A computer chip inside a sealed underwater hull gives off 7 W, which this part leads to a metal post so that the chip stays within 40 K of it. Take the top of the chassis tray as z = 0 and the post's centre as x = 0. The post's flange lies under the 3 mm tray and has M3 threads at x 19, y ±4.5 mm. The chip is 15 × 15 mm, centred at x 49.5 mm with its top at z 15.6 mm, and carries a soft 3 mm pad of 6 W/mK that wants 0.75 mm of squeeze. A clamp above leaves room up to z 26 mm as far out as x 14 mm, and up to z 30 mm beyond that. The air is dry, and 20 are built a year.

The pad sets the height: 15.6 + 3 − 0.75 puts the strap's underside at 17.85 mm. From there an arm 6 mm thick and 16 mm wide runs to a leg that stands on the tray over the post's flange. Its top, at 23.85 mm, stays below the clamp.

Aluminium 6061-T6 is enough. The squeezed pad costs 7 × 0.00225 / (6 × 0.000225) = 12 K and the arm 7 × 0.0305 / (167 × 0.000096) = 13 K. The leg, 11 × 16 mm less its holes, adds about 5 K, so the total is some 30 K before the greased joints.

I profile the angle from plate in one piece, because a joint at the corner would add resistance. A 4.5 mm radius fills the inner corner. Two 3.4 mm holes run down the leg, so long M3 screws clamp strap, tray and flange together. Their 3 mm heads reach z 26.85 mm, but start at x 16.25 mm, where there is room up to 30 mm. The dry part stays bare.

The part in FreeCAD (millimetres):

```python
"""Heat strap. Leads the computer's heat to the clamp post."""

import FreeCAD as App
import Part
from FreeCAD import Vector

SIDES = (-1, 1)
CLEAR = {2: 2.4, 3: 3.4, 4: 4.5, 5: 5.5, 6: 6.6, 10: 10.5}

BOARD_T = 1.6
BOARD_Z = 9
CONTROL_BOARD = (-82, 112)
STEM_W = 16
FLANGE_X = 24.5
FLANGE_SCREWS = [(19, s * 4.5) for s in SIDES]
COMPUTER, COMPUTER_X, CHIP, CHIP_X = (55, 40, 5), 22, 15, 10.5
CHIP_PAD_T, CHIP_PAD_SQUEEZE = 3, 0.75  # stays squeezed by 4 to 46 % over the 0.64 that the chip's height may stray each way
STRAP_T, STRAP_FOOT, STRAP_Z = 6, 11, BOARD_Z + BOARD_T + COMPUTER[2] + CHIP_PAD_T - CHIP_PAD_SQUEEZE

CHIP_AT = -CONTROL_BOARD[0] - COMPUTER_X - CHIP_X

heel, tip = FLANGE_X - STRAP_FOOT, CHIP_AT + CHIP / 2 + 1
corners = [(heel, 0), (FLANGE_X, 0), (FLANGE_X, STRAP_Z), (tip, STRAP_Z), (tip, STRAP_Z + STRAP_T), (heel, STRAP_Z + STRAP_T)]
points = [Vector(x, -STEM_W / 2, z) for x, z in corners]
strap = Part.Face(Part.makePolygon(points + points[:1])).extrude(Vector(0, STEM_W, 0))

inner_corner = Vector(FLANGE_X, 0, STRAP_Z)
strap = strap.makeFillet(4.5, [e for e in strap.Edges if (e.CenterOfMass - inner_corner).Length < 1e-4])

for x, y in FLANGE_SCREWS:
    strap = strap.cut(Part.makeCylinder(CLEAR[3] / 2, STRAP_Z + STRAP_T + 2, Vector(x, y, -1)))

result = strap
Part.show(result)
```
